When an operator presses the pedal of a drawout breaker, a floor stop must rise and a shutter must uncover the racking port. Design the lever that links them.

It turns on a journal of 11.94 mm, which leaves 5.3 mm between shoulder and washer. The pedal's pin, 9.94 mm thick, moves straight down on a line 114 mm to the right of the pivot, from 36 mm above it to 24 mm below.

The other places are measured along the lever from the pivot. A return spring hooks onto a 5 mm pin 90 mm to the right. The steel floor stop sits on the rear face, from 30 to 86 mm to the left. The steel shutter sits on the front face, from 92 mm to the left and outward.

If the stop jams, the pin may bring the full 500 N of a foot. Indoors, 150 a year.

Everything lies along one line through the pivot, so the lever is a straight strip, 28 x 5 mm and 249 mm long. It is laser cut from S235, which welds readily to the stop and the shutter, and zinc plated. The 5 mm thickness leaves 0.3 mm of end play on the journal.

The pin moves in a straight line while the lever swings, so its distance from the pivot changes between 114 and 119.6 mm. A round hole would jam. The slot is 10.2 mm wide and gives 1 mm more at each end.

With the stop jammed, the sloping slot turns 500 N into 500 x 0.1196²/0.114 = 63 N m at the 12 mm pivot hole. The section left there has a modulus of 602 mm³, so the stress is 104 MPa, well under the steel's 235.

The left arm ends at 116 mm, which gives the shutter 24 mm of overlap for its weld. The pivot hole is reamed, and the spring pin's hole is drilled.

The part in build123d (millimetres):

```python
"""Rocker."""

from math import acos, atan2, cos, degrees, dist, radians, sin
from build123d import *

def polar(centre, radius, angle):
    return (centre[0] + radius * cos(radians(angle)), centre[1] + radius * sin(radians(angle)))


def heading(a, b):
    return degrees(atan2(b[1] - a[1], b[0] - a[0]))


O = (0, 0)
PEDAL_X = 270
ROCKER = (156, 72)
ROCKER_PIN = (PEDAL_X, 108)
ROCKER_SPRING_ARM = 90
CUT = Mode.SUBTRACT
WAYS = {"X": (1, 0, 0), "Y": (0, 1, 0), "Z": (0, 0, 1)}


def across(axis, start):
    return {"X": Plane.YZ.offset(start), "Y": Plane.XZ.offset(-start), "Z": Plane.XY.offset(start)}[axis]


def outline(points):
    """A face through corners (u, v) or (u, v, radius)."""
    if sum(a[0] * b[1] - b[0] * a[1] for a, b in zip(points, [*points[1:], points[0]])) < 0:
        points = points[::-1]
    with BuildSketch(mode=Mode.PRIVATE) as sketch:
        Polygon(*[p[:2] for p in points], align=None)
        for radius in sorted({p[2] for p in points if len(p) > 2}):
            fillet([v for v in sketch.vertices() if any(p[2:] == (radius,) and dist(p[:2], (v.X, v.Y)) < 1e-4 for p in points)], radius)
    return sketch.sketch


def plate(axis, span, shape, mode=Mode.ADD):
    """An outline or a sketch, extruded along the axis over span."""
    face = outline(shape) if isinstance(shape, list) else shape
    extrude(across(axis, min(span)) * face, abs(span[1] - span[0]), dir=WAYS[axis], mode=mode)


def rectangle(u, v, radius=0):
    return [(a, b, radius) if radius else (a, b) for a, b in ((u[0], v[0]), (u[1], v[0]), (u[1], v[1]), (u[0], v[1]))]


def rounds(axis, span, d, *centres, mode=Mode.ADD):
    with BuildSketch(mode=Mode.PRIVATE) as sketch:
        with Locations(*(centres or [O])):
            Circle(d / 2)
    plate(axis, span, sketch.sketch, mode)


def holes(axis, span, d, *centres):
    rounds(axis, span, d, *centres, mode=CUT)


def link(a, radius_a, b, radius_b):
    """Two round ends and the tangents between them."""
    way, lean = heading(a, b), degrees(acos((radius_a - radius_b) / dist(a, b)))
    with BuildSketch(mode=Mode.PRIVATE) as sketch:
        with BuildLine():
            back = ThreePointArc(*[polar(a, radius_a, way + turn) for turn in (lean, 180, -lean)])
            nose = ThreePointArc(*[polar(b, radius_b, way + turn) for turn in (-lean, 0, lean)])
            Line(back @ 1, nose @ 0)
            Line(nose @ 1, back @ 0)
        make_face()
    return sketch.sketch


def slot(axis, span, width, a, b):
    plate(axis, span, link(a, width / 2, b, width / 2), CUT)


with BuildPart() as piece:
    plate("Z", (0, 5), rectangle((-116, 133), (-14, 14), 2))
    holes("Z", (0, 5), 12)
    holes("Z", (0, 5), 5, (ROCKER_SPRING_ARM, 0))
    slot("Z", (0, 5), 10.2, (PEDAL_X - ROCKER[0] - 1, 0), (dist(ROCKER, ROCKER_PIN) + 1, 0))

result = piece.part
```
